At the very front of our router spindle we want a rotating ring that throws wood dust off before it reaches the seal. The same ring jams the bearing locknut behind it, and gives the fitter a hold on the shaft while he tightens a nut at its rear end.

Measured rearward from the shaft's mouth:

- The shaft has an M40 × 1.5 thread from 0 to 23 mm.
- The locknut's flat front face lies at 13 mm.
- A fixed seal cover surrounds the ring from 6 to 12.5 mm, with a bore of 55 mm. The running gap there is 0.5 mm, and seal air blows out through it.

Nothing may stand in front of the mouth, where the tool holder seats. The shaft turns at up to 24,000 rpm, in fine dust and without coolant. Plan for 1,500 pieces a year.

This is a threaded ring, turned from hollow bar. It sits bare in the dust, so I take stainless 303, which needs no coating in the 0.5 mm gap.

- **Diameter:** 54 mm, which leaves the 0.5 mm gap in the cover's 55 mm bore. The rim runs at π × 0.054 × 400 = 68 m/s and throws dust outward.
- **Length:** 12.5 mm, from the locknut's face to 0.5 mm behind the mouth, so the ring can't touch the holder's seat.
- **Thread:** M40 × 1.5 right through, so that the ring tightens against the locknut and jams it.
- **Spanner holes:** four, 3.5 mm across, drilled into the rim 3.3 mm from the front. They end 0.45 mm in front of the cover, so a pin spanner reaches them on the finished spindle. At 3 mm deep, plus the drill's point, they leave about 3 mm to the thread. Equal spacing keeps the ring in balance.
- **Front edge:** a 0.8 mm chamfer.

The part in OpenSCAD (millimetres):

```openscad
// Flinger. The outer of the two front nuts: it jams the locknut, throws dust off, and holds the shaft while the nut at its rear end is turned.
// z runs rearward from the ring's front face, which lies 0.5 mm behind the shaft's mouth.

$fn = 192;
eps = 0.01;

FLINGER_D = 54;
FLINGER_L = 12.5;
FRONT_BORE = 40;
BEVEL = 0.8;

POINT = tan(31) / 2;  // length of a drill's point for each mm of its diameter

// spanner holes
HOLE_D = 3.5;
HOLE_DEPTH = 3;
HOLE_Z = 3.3;


module on_side(angle, radius, z) {
    rotate([0, 0, angle]) translate([radius, 0, z]) rotate([0, 90, 0]) children();
}

module drill(d, depth) {
    rotate_extrude()
        polygon([
            [0, -depth - d * POINT],
            [d / 2, -depth],
            [d / 2, eps],
            [0, eps]
        ]);
}

module blank() {
    rotate_extrude()
        polygon([
            [FRONT_BORE / 2, 0],
            [FLINGER_D / 2 - BEVEL, 0],
            [FLINGER_D / 2, BEVEL],
            [FLINGER_D / 2, FLINGER_L],
            [FRONT_BORE / 2, FLINGER_L]
        ]);
}

difference() {
    blank();
    for (a = [0 : 90 : 270])
        on_side(a, FLINGER_D / 2, HOLE_Z) drill(HOLE_D, HOLE_DEPTH);
}
```
